In a telescopic boom, the inner tube slides out over one bearing pad at the mouth of the outer tube. Design that pad.

- Gap between the outer tube's floor and the inner tube's underside: 5 mm.
- Inner tube: 80 mm wide, with a flat 56 mm wide underneath. The floor's flat is 80 mm wide.
- Datum: the pad's centre. The mouth's edge is 53 mm ahead of it.
- Load: 50 kN down, with the tube sliding under that load; take friction as 0.2.
- No metal may lie under the sliding face.
- The floor is 5 mm thick and may be drilled; a plate closes it from below.
- Grease comes through four M8 holes, 33 mm fore and aft and 25 mm either side of the datum.
- For fitting, the inner tube can be raised by 5 mm at most.
- 100 a year.

Friction drags the pad with 10 kN, and that settles its form. Screws are out, because their heads would lie under the sliding face. So the pad holds itself: three spigots, 21.7 mm across and 4 mm long, stand in 22 mm seats drilled in the floor. Their flanks bear 10 kN / (3 × 21.7 × 3.7 mm) = 42 MPa, against about 65 MPa at which acetal yields. At 4 mm they still pass when the tube is raised by 5 mm, and 0.3 mm chamfers lead them in.

The pad is 100 × 70 mm. On the tube's 56 mm flat, 50 kN makes about 9 MPa. It is 4.8 mm thick and leaves 0.2 mm of play. Four 8.2 mm holes let the grease through. Acetal slides well on steel, and the pad and its spigots are milled from one sheet.

CAD program (build123d, mm):

```python
"""Floor pad, drawn upside down about its centre. Its sliding face is at z = 0, and +x points to the mouth."""

import math
from build123d import *

def tan(angle):
    return math.tan(math.radians(angle))


def grid(xs, ys):
    return [(x, y) for x in xs for y in ys]


def both(size):
    return -size, size


CUT_PLAY = 0.3
PAD_T, SHIM_T = 4, 0.8  # this pad is solid and as thick as both together; no shim lies under it
PAD = PAD_T + SHIM_T
FLOOR_PAD = (100, 70)
FLOOR_PAD_HOLE = 8.2
FLOOR_PAD_HOLES = grid(both(33), both(25))
FLOOR_SEAT_D, FLOOR_SPIGOT_LONG, FLOOR_SPIGOT_LEAD, FLOOR_SPIGOTS = 22, 4, 0.3, grid((-36, -4, 28), [0])
FLOOR_SPIGOT_D = FLOOR_SEAT_D - CUT_PLAY


def spots_at(spots, z, over=False):
    return [Pos(x, y, z) * Rot(180 * over, 0, 0) for x, y in spots]


UP = (Align.CENTER, Align.CENTER, Align.MIN)
Z = Vector(0, 0, 1)


def outline(points):
    """A polygon; a third number rounds that corner, as far as its two sides leave room."""
    corners = [Vector(*p[:2]) for p in points]
    sides = [b - a for a, b in zip(corners, corners[1:] + corners[:1])]
    turns = [sides[k - 1].get_angle(way) for k, way in enumerate(sides)]
    backs = [p[2] * tan(turn / 2) if len(p) == 3 else 0 for p, turn in zip(points, turns)]
    room = [min(1, way.length / (a + b or 1e-9)) for way, a, b in zip(sides, backs, backs[1:] + backs[:1])]
    backs = [back * min(room[k - 1], room[k]) for k, back in enumerate(backs)]
    edges = []
    for k, corner in enumerate(corners):
        before, after = sides[k - 1].normalized(), sides[k].normalized()
        start, end = corners[k - 1] + before * backs[k - 1], corner - before * backs[k]
        if (end - start).length > 1e-6:
            edges.append(Edge.make_line(start, end))
        if backs[k] > 1e-6:
            edges.append(Edge.make_tangent_arc(end, before, corner + after * backs[k]))
    with BuildSketch() as shape:
        add(Face(Wire(edges)))
    return shape.sketch


def oblong(xs, ys, r=0):
    return outline([(x, y, r)[: 3 if r else 2] for x, y in ((xs[0], ys[0]), (xs[1], ys[0]), (xs[1], ys[1]), (xs[0], ys[1]))])


def floor_pad_outline():
    return oblong(both(FLOOR_PAD[0] / 2), both(FLOOR_PAD[1] / 2), 5)


with BuildPart() as pad:
    extrude(floor_pad_outline(), PAD, dir=Z)
    with Locations(*spots_at(FLOOR_PAD_HOLES, PAD)):
        Hole(FLOOR_PAD_HOLE / 2)
    with Locations(*spots_at(FLOOR_SPIGOTS, PAD)):
        Cylinder(FLOOR_SPIGOT_D / 2, FLOOR_SPIGOT_LONG, align=UP)
    chamfer(pad.edges().group_by(Axis.Z)[-1], FLOOR_SPIGOT_LEAD)

result = pad.part
```
